Distances run along the drive's axis from its output face.

- The part carries the output's angle through a hollow rotor shaft to a magnetic sensor at the motor's end.
- Output hub: a 4 mm bore on the axis, from −2 to 16.5 mm. The part turns with the hub.
- Rotor shaft: a 4.5 mm bore from 26 to 71.5 mm, turning at up to 6,500 rpm. They must not touch.
- Magnet: a disc 4 mm across and 1.5 thick, magnetised across its diameter. Its outer face belongs at 71 mm.
- Grease stands at the hub's end and must not reach the sensor. There is no load but the part's own weight.
- 40 a year.

The magnet's face at 71 mm, less its 1.5 mm, puts the end of the rod at 69.5 mm. The other end is flush with the output face, so the rod is 69.5 mm long.

It is 4 mm drawn bar, sawn and faced. That leaves 0.25 mm all round in the rotor's bore. The gap is 43.5 mm long, and so narrow a passage holds the grease back without a rubbing seal.

Over the first 16.5 mm the rod is turned down to 3.96 mm, to leave room for glue in the hub's bore. A short cone leads back to full size.

303 stainless is austenitic and hardly magnetic, so it doesn't draw off the magnet's field as plain steel would. It is also stiff enough: the free 53 mm sag by less than 0.001 mm under their own weight.

The part in CadQuery (millimetres):

```python
"""Encoder rod. Carries the output's angle through the hollow rotor shaft to the encoder board; the long narrow gap round it holds the grease back."""

import cadquery as cq

ROD_D = 4
FLEX_Z = (14, 17)
SHAFT_Z = (26, 71.5)

end = SHAFT_Z[1] - 2
flex_r = (ROD_D - 0.04) / 2
chamfer = 0.3

rod = (
    cq.Workplane("XZ")
    .polyline([
        (0, 0),
        (flex_r - chamfer, 0),
        (flex_r, chamfer),
        (flex_r, FLEX_Z[1] - 0.5),
        (ROD_D / 2, FLEX_Z[1]),
        (ROD_D / 2, end),
        (0, end),
    ])
    .close()
    .revolve(360, (0, 0), (0, 1))
)

result = rod
```
